Each of an aquarium chiller's two water ports carries a swivelling shut-off valve, whose housing this is; it leads sea water at up to 0.48 bar to a horizontal hose through at least 12 mm, and 8,000 are needed a year. From the port's top face, on its axis, an O-ring of 20.5 x 2.5 mm seals 7.3 mm down in the 25 mm bore, a ring nut's lip of 24.8 mm bore holds the housing from 5 to 8 mm up, and the hose axis lies at 22.5 mm. A plug, 17.4 mm wide at its foot and widening 0.6° a side, turns from 12 mm up and carries its own seals, a rubber pad that covers the way to the nipple when the valve is shut and an O-ring of 14.5 x 2 mm at 35 mm; its knob has hooks on a 25.2 mm circle, topped at 37 mm, and a quarter-ring lug above 40.3 mm that must stop after half a turn; hoses of 16 and 19 mm bore have coned nuts, M19 and M22 x 1.5.

Polypropylene stands sea water and is tough enough for snap fits, and moulding forms seat, nipple and threads together.

The O-ring groove is 21.2 mm across. In the port that leaves 1.9 mm for a 2.5 mm cord, a 24% squeeze. Water lifts the valve with 0.048 x π x 12.5² = 24 N. Two clips, 26.4 mm across, catch the ring nut's lip by 0.8 mm each, and a shoulder 0.3 mm above the lip leaves play to swivel.

The seat widens upwards by 0.6° a side, so its core draws and the plug drops in. The way through the nipple starts at 12.4 mm and widens outwards for its slide.

One stepped nipple serves both hoses: a 17 mm barb at the tip, then the M19 thread, over which the 19 mm hose slides to its 20.2 mm barb.

A 26.6 mm bead holds the knob's hooks by 0.7 mm. The quarter-ring lug on top leaves 360 − 90 − 90 = 180° of travel.

The model, in OpenSCAD:

```openscad
// Valve body.

$fn = 96;

BODY_R = 12.2;
NIPPLE_Z = 22.5;
NIPPLE_L = 60;
BODY_TOP = 44.5;
KNOB_Z = 35;
SEAT_Z = 12;
SEAT_D = 17.7;
SEAT_TAPER = 0.6;
WAY_D = 12.4;
LUG_H = 4.2;
LARGE_NUT = [22, 32.5, 19, 20.2];
SMALL_NUT = [19, 28, 40, 17];
eps = 0.01;

SPIGOT = [[BODY_R - 0.5, -11], [BODY_R, -10.5], [BODY_R, -9.1],
          [10.6, -8.9], [10.6, -5.7], [BODY_R, -5.5]];  // with its O-ring groove
HOOK_Z = KNOB_Z + 2;
LUG_Z = BODY_TOP - LUG_H - 0.3;

bead = HOOK_Z + 0.2;
large = LARGE_NUT[0] / 2;
large_barb = LARGE_NUT[3] / 2;
small = SMALL_NUT[0] / 2;
small_barb = SMALL_NUT[3] / 2;


module turned(profile) {
    rotate_extrude() polygon(profile);
}

module post(d, height, draft) {
    cylinder(r1 = d / 2, r2 = d / 2 - height * tan(draft), h = height);
}

module on_nipple() {
    translate([0, 0, NIPPLE_Z]) rotate([90, 0, 0]) children();
}

// The slightly tapered room in which the plug turns.
module seat() {
    translate([0, 0, SEAT_Z]) post(SEAT_D, BODY_TOP - SEAT_Z, -SEAT_TAPER);
}

// The seat with its lead-in for pad and O-ring, the way from the port and the way through the nipple.
module valve_cores() {
    seat();
    turned([[0, LUG_Z - 2.5], [9, LUG_Z - 2.5], [9.9, LUG_Z], [10, BODY_TOP], [0, BODY_TOP]]);
    turned([[0, -11 - eps], [8.3, -11 - eps], [8.3, -11], [8.05, SEAT_Z - 4],
            [6.5, SEAT_Z - 2], [6.5, SEAT_Z + eps], [0, SEAT_Z + eps]]);
    on_nipple() post(WAY_D - 0.2, NIPPLE_L + eps, -0.6);
}

// A quarter of a ring: one on the body and one under the knob leave half a turn.
module stop_lug(z, angle, height, inner_r) {
    inset = height * tan(0.6);
    translate([0, 0, z]) rotate([0, 0, angle]) intersection() {
        turned([[inner_r, 0], [BODY_R, 0], [BODY_R - inset, height], [inner_r + inset, height]]);
        // both sides of the quarter lean inwards
        translate([20, 20, 0])
            linear_extrude(height = height, scale = 1 - inset / 20)
                translate([-20, -20]) square(20);
    }
}


difference() {
    union() {
        // two clips, by which the ring nut keeps the valve
        intersection() {
            turned([[0, -2.2], [11.6, -2.2], [13.2, 2.5], [13.2, 5], [0, 5]]);
            cube([30, 12, 20], center = true);
        }
        turned(concat([[0, -11]], SPIGOT,
            [[BODY_R, 8.3], [13.5, 8.3], [13.5, 10], [11.4, 11], [11.4, KNOB_Z - 1],
             [BODY_R, KNOB_Z], [BODY_R, bead], [13.3, bead], [13.3, bead + 0.6],
             [BODY_R + 0.2, LUG_Z], [0, LUG_Z]]));
        stop_lug(LUG_Z, -45, LUG_H, 8);
        // a thread and a barb each for hoses of 19 x 3 and 16 x 3
        on_nipple()
            turned([[0, 0], [9.5, 0], [9.5, 17], [large, 18], [large, 29], [9.3, 30],
                    [9.3, 33], [large_barb, 33.3], [small, 38], [small, 50], [7.9, 51],
                    [7.9, 54], [small_barb, 54.3], [8, NIPPLE_L], [0, NIPPLE_L]]);
    }
    valve_cores();
}
```
